A depth camera sits inside a robot's hollow mast and looks out through a hole in the front wall. It goes in through a round opening in the back wall. This part closes that opening and carries the camera.

- Opening: 52 mm diameter in a flat steel face 110 mm wide.
- Round it, four M3 threads, 64 mm apart across and 70 mm in height, in a 3 mm wall.
- Camera: 40 g, on a foot 36 mm square, with M3 threads 7 mm deep on a 28 mm square at the opening's centre.
- The camera must come out for service together with this part.
- All screws are M3 x 6, put in from outside.
- Visible from behind; painted like the mast.
- Quantity: 120 a year.

With 40 g to carry, stiffness is no issue, so a flat plate of 1.5 mm DC01 will do. It is laser cut and powder coated, with no bends.

Both screw patterns lie in the one plate. The camera is screwed to it on the bench, and the pair then goes in through the opening. Taking out four screws brings the camera into the hand again.

The outline is 76 x 80 mm with 3 mm corners. That leaves 6 and 5 mm outside the axes of the mast's threads and covers the opening by at least 12 mm all round.

All eight holes are 3.4 mm, cut in one go with the outline, so the camera sits true to the mast within the screws' play. At this thickness an M3 x 6 screw still has 4.5 mm left, enough to fill the wall's 3 mm of thread or to hold in the camera's foot.

CAD program (CadQuery, mm):

```python
"""Hatch."""

import cadquery as cq

SKIN_T = 1.5
CAMERA_SCREWS = 28
HATCH_W, HATCH_H, HATCH_SCREWS = 76, 80, (64, 70)
PASS = {3: 3.4, 4: 4.5, 5: 5.5, 6: 6.6, 8: 9, 10: 11, 12: 13.5}
SIDES = (-1, 1)


def grid(dx, dy, x=0, y=0):
    return [(x + i * dx / 2, y + j * dy / 2) for i in SIDES for j in SIDES]


hatch = (
    cq.Workplane("XY")
    .rect(HATCH_W, HATCH_H)
    .extrude(SKIN_T)
    .edges("|Z")
    .fillet(3)
    .faces(">Z")
    .workplane(origin=(0, 0, SKIN_T))
    .pushPoints(grid(*HATCH_SCREWS) + grid(CAMERA_SCREWS, CAMERA_SCREWS))
    .hole(PASS[3])
)

result = hatch
```
